This cover closes the body side of a humanoid robot's right upper arm. The datum is the face on which the arm turns below the shoulder, on the arm's axis: x toward the body, y back, z up. Above it the shoulder's cover ends at z = 8, 82 mm across, and the arm turns under it by 146° each way. The arm's frame has a 5 mm web in the middle plane, with 6.2 mm holes at (y, z) = (-3, -23) and (-3, -43). The elbow axis runs along x at y = -12, z = -88. Its drive has a drum of 34 mm radius that reaches x = 34, and the forearm folds forward by 135°. The drive's cable, about 4 mm wide, runs inside this half of the cover: from the arm's axis at the top through (x, y, z) = (13, 7, -27), (22, 7, -43) and (26, -5, -53), close by the lower hole's line, and down into the drive. The outer half of the cover meets this one at x = 0. It must stand knocks from students; 1,000 a year.

An injection-moulded shell in PC-ABS, 2.4 mm thick and painted, fits the shape and the number. The tool opens along x, and front and back are drafted by about 2.5°.

At the top the shell is 41 mm out from the axis, flush with the shoulder's cover. Its edge is at z = 6.6 by the seam and rises with the draft to about 7.3 at the outside, which leaves 0.7 mm for turning. Near the elbow it is about 38 mm out, so its inside clears the drum by about 1.6 mm.

The lower edge follows the elbow's motion. In front it is cut up to z = -50, where the forearm folds in. It drops to a point over the elbow axis, which covers the rear of the drum's upper half, and rises again to about z = -71 at the back. A step 3 mm deep sweeps across the outside from high in front to low behind.

The frame's web is in the middle, so two long hollow posts reach in to x = 3.3. Each holds a bonded stud, whose 0.8 mm flange bears on the web at x = 2.5 and whose pin snaps through it, and no fastener shows.

CAD program (CadQuery, mm):

```python
"""Right upper arm inner."""

import math
import cadquery as cq

UPPER_ARM = 88  # from the face on which the arm turns (z = 0) down to the elbow
ELBOW_AHEAD = 12  # the elbow lies ahead of the arm's line
STUD_POST = 9
STUD_FLANGE, STUD_TAIL = 0.8, (5, 2.5)  # the snap stud's flange, and its tail's diameter and length; it is a bought part, bonded into a post
DRAFT = math.tan(math.radians(1))
RIB_DRAFT = 0.6 * DRAFT
ARM_WEB = 2.5
ARM_STUDS = [(-3, -23), (-3, -43)]  # (y, z)
WALL = 2.4  # most covers
SEAM = 0.25  # the gap between the cover's two halves; each stands back from x = 0 by half of it
UPPER_ROWS = [(-80, 41, -24, 33, 5, 5, -2), (-66, 40.6, -25, 35, 5, 4.4, -1), (-52, 40.4, -27, 38, 4.4, 3.2, 1),
              (-36, 40.5, -33, 40, 3.2, 2.5, 2), (-18, 41, -39, 41, 2.3, 2.2, 1), (-8, 41, -41, 41, 2.1, 2.1, 0), (7.4, 41, -41, 41, 2.1, 2.1, 0)]
ARM_STEP = (3, -15, -56)  # the sculpted step: depth, height at the front and at the back


def polar(radius, *angles):
    return [(radius * math.cos(math.radians(a)), radius * math.sin(math.radians(a))) for a in angles]


def outline(x, *corners):
    """A polygon (y, z, radius) with rounded corners, at that x."""
    points = [cq.Vector(x, c[0], c[1]) for c in corners]
    spans = []
    for k, corner in enumerate(corners):
        here, radius = points[k], corner[2] if len(corner) > 2 else 0
        back, on = (points[k - 1] - here).normalized(), (points[(k + 1) % len(points)] - here).normalized()
        half = back.getAngle(on) / 2
        leg = radius / math.tan(half)
        crown = here + (back + on).normalized() * (radius / math.sin(half) - radius) if radius else None
        spans.append((here + back * leg, crown, here + on * leg))
    edges = []
    for k, (start, crown, end) in enumerate(spans):
        edges.append(cq.Edge.makeLine(spans[k - 1][2], start))
        if crown is not None:
            edges.append(cq.Edge.makeThreePointArc(start, crown, end))
    return cq.Wire.assembleEdges(edges)


def smooth(rows, count=240):
    """Many rows on curves that pass through the given ones and never overshoot them."""
    steps = [math.hypot(b[0] - a[0], max(abs(v - u) for u, v in zip(a[1:4], b[1:4]))) for a, b in zip(rows, rows[1:])]
    rates = [[(v - u) / h for u, v in zip(a, b)] for a, b, h in zip(rows, rows[1:], steps)]
    bends = [[2 * p * q / (p + q) if p * q > 0 else 0 for p, q in zip(a, b)] for a, b in zip(rates, rates[1:])]
    slopes, dense = [rates[0], *bends, rates[-1]], []
    for i in range(count + 1):
        run, k = i * sum(steps) / count, 0
        while k < len(steps) - 1 and run > steps[k]:
            run, k = run - steps[k], k + 1
        t, h = run / steps[k], steps[k]
        dense.append([(1 + 2 * t) * (1 - t) ** 2 * a + t * (1 - t) ** 2 * h * p + t * t * (3 - 2 * t) * b + t * t * (t - 1) * h * q
                      for a, b, p, q in zip(rows[k], rows[k + 1], slopes[k], slopes[k + 1])])
    return dense


def ring_through(points):
    spline = cq.Edge.makeSpline(points, periodic=True, parameters=list(range(len(points) + 1)))
    return cq.Wire.assembleEdges([spline])


def eased(value, width):
    """From 0 at zero to 1 at that width."""
    t = min(max(value / width, 0), 1)
    return t * t * (3 - 2 * t)


def relief(x, y, z):
    """It steps in along a line that sweeps from the front down to the back."""
    deep, high, low = ARM_STEP
    sweep = eased(y + 10, 48)
    shrink = 1 - deep * eased(high + (low - high) * sweep - z, 8 + 10 * math.sin(math.pi * sweep)) / math.hypot(x, y)
    return cq.Vector(x * shrink, y * shrink, z)


def section(z, half, front, back, full_front, full_back, widest, draft=2.5 * DRAFT, count=84):
    """draft: of its front and back. relief moves each of its points."""
    points = []
    for c, s in polar(1, *[(k + count / 8) * 360 / count for k in range(count)]):
        full, depth = (full_back, back - widest) if s > 0 else (full_front, widest - front)
        reach = (abs(c) ** full + abs(s) ** full) ** (-1 / full)
        x, y = half * c * reach, depth * s * reach
        points.append(relief(x, widest + y * (1 - draft * abs(x) / depth), z))
    return ring_through(points)


def upper_arm_body(wall=0.0, count=40):
    """The smooth solid through the rows. With a wall: the room inside, which runs out past both ends."""
    dense = smooth(UPPER_ROWS)
    wires = []
    for k in range(count + 1):
        row = list(dense[round(k * (len(dense) - 1) / count)])
        if wall:
            near = [(r, math.sqrt(wall ** 2 - (r[0] - row[0]) ** 2)) for r in dense if abs(r[0] - row[0]) < wall]
            row[1:4] = min(r[1] - w for r, w in near), max(r[2] + w for r, w in near), min(r[3] - w for r, w in near)
            if k == 0:
                row[0] -= 1
            elif k == count:
                row[0] += 1
        wires.append(section(*row))
    return cq.Workplane(obj=cq.Solid.makeLoft(wires))


FAR = 400  # well outside any piece


def post(y, z):
    """A cover's hollow post, with the seat of a snap stud."""
    bore, seat_top, outside, long = STUD_TAIL[0] / 2, STUD_FLANGE + STUD_TAIL[1], STUD_POST / 2 - 0.4, 70
    return (
        cq.Workplane("XY", origin=(ARM_WEB, y, z))
        .polyline([(STUD_FLANGE, bore), (STUD_FLANGE, outside), (long, outside + RIB_DRAFT * long), (long, bore - RIB_DRAFT * long), (seat_top, bore)])
        .close()
        .revolve(360, (0, 0), (1, 0))
    )


# one half of the hollow cover
y, z = -ELBOW_AHEAD, -UPPER_ARM
keep = cq.Workplane("YZ", origin=(SEAM / 2, 0, 0)).rect(2 * FAR, 2 * FAR).extrude(FAR)
part = upper_arm_body().cut(upper_arm_body(WALL)).intersect(keep)

# the lower edge, drafted from x = 45 to x = -1
edge = [(y - 8, -50, 3), (y, z + 5, 3), (y + 24, -71, 20)]
start = outline(45, (-60, -50), *edge, (60, -73), (60, -120), (-60, -120))
by = DRAFT * 46
end = start.translate(cq.Vector(-46, by, 2 * by))
part = part.cut(cq.Workplane(obj=cq.Solid.makeLoft([start, end], True)))

# the top edge rises by the draft on its way out
top, rise = UPPER_ROWS[-1][0] - 0.8, 44 * DRAFT
part = part.cut(
    cq.Workplane("XZ")
    .polyline([(0, top), (44, top + rise), (44, 20 + rise), (0, 20)])
    .close()
    .extrude(60, both=True)
)

# the posts end within the wall
reach = upper_arm_body(WALL / 2)
for stud in ARM_STUDS:
    part = part.union(post(*stud).intersect(reach))

result = part
```
